Rear wall of a robot's welded electronics tub, carrying its controls and air openings.
- Datum: middle of the lower edge, x to the right as seen from outside, y up.
- It fills an opening 256 mm wide and 122 mm high, and is welded to an aluminium sheet floor and side wall.
- 22 mm panel units: stop button (72, 82), battery switch (-108, 50), charging socket (8, 24), plugs (-82, 22) and (-46, 22).
- Inside: a 60 mm fan centred at (0, 76), with M4 screws at ±25 mm both ways.
- Air leaves round (80, 30).
- Outside each air opening, soft filter foam lies against the panel under a rain cowl. M4 screws hold the cowl 41 mm to each side of the opening's centre, and are undone from outside for cleaning.
- Rain and dust. Three a year.

The panel must weld to its neighbours, so it is the same family of metal: 2 mm 5052 sheet. Everything in it is a flat cut-out, and one laser program makes the whole part without a bend.

The five units get 22.3 mm holes. The air openings are rows of 4 mm slots at 7 mm pitch rather than open windows. The 3 mm bars between them keep the filter foam out of the fan. Seven slots of graded length fill a 56 mm circle at the fan and leave about 1,320 mm² open. Eight slots of 32 mm make the outlet, with about 1,000 mm².

Two millimetres hold fewer than three turns of an M4 thread, too few for cowls that come off often. The four cowl points are therefore 5.4 mm holes, reamed for self-clinching nuts.

CAD program (CadQuery, mm):

```python
"""Rear panel. x runs to the right as seen from outside, y is the height, and the inner face is z = 0."""

import math
import cadquery as cq

CLEARANCE = {2.5: 2.9, 3: 3.4, 4: 4.5, 5: 5.5, 6: 6.6, 8: 9}  # ISO 273 medium
CLINCH = {4: (5.4, 7.9, 2), 6: (8.7, 11, 4)}  # self-clinching nuts by thread: hole, body's diameter and height
TUB_HALF = 130
TUB_H = 122
TUB_WALL = 2
PANEL_HOLE, STOP_AT, SWITCH_AT, CHARGE_AT = 22, (72, 82), (-108, 50), (8, 24)  # diameter, then x and y of each unit
FAN_HOLES = 50
FAN_AT = (0, 76)
AIR_OUT_AT = (80, 30)
COWL_HOLES = 82
AIR_WAYS = {"Inlet": (FAN_AT, 66), "Outlet": (AIR_OUT_AT, 42)}  # place, and the height of the filter's seat
LID_PLUGS = {"mast": (-82, 22), "sensors": (-46, 22)}

COWL_SPOTS = [(y + way * COWL_HOLES / 2, z) for (y, z), _ in AIR_WAYS.values() for way in (-1, 1)]

part = (
    cq.Workplane("XY")
    .box(2 * (TUB_HALF - TUB_WALL), TUB_H, TUB_WALL, centered=(True, False, False))
    .faces(">Z")
    .workplane(origin=(0, 0, 0))
    .pushPoints([STOP_AT, SWITCH_AT, CHARGE_AT, *LID_PLUGS.values()])
    .hole(PANEL_HOLE + 0.3)
)

for k in range(-3, 4):
    part = (
        part.faces(">Z")
        .workplane(origin=(0, 0, 0))
        .center(FAN_AT[0] + 7 * k, FAN_AT[1])
        .slot2D(2 * round(math.sqrt(28**2 - (7 * k) ** 2)), 4, 90)
        .cutThruAll()
    )

result = (
    part.faces(">Z")
    .workplane(origin=(0, 0, 0))
    .center(*AIR_OUT_AT)
    .rarray(7, 1, 8, 1)
    .slot2D(32, 4, 90)
    .cutThruAll()
    .faces(">Z")
    .workplane(origin=(0, 0, 0))
    .center(*FAN_AT)
    .rarray(FAN_HOLES, FAN_HOLES, 2, 2)
    .hole(CLEARANCE[4])
    .faces(">Z")
    .workplane(origin=(0, 0, 0))
    .pushPoints(COWL_SPOTS)
    .hole(CLINCH[4][0])
)
```
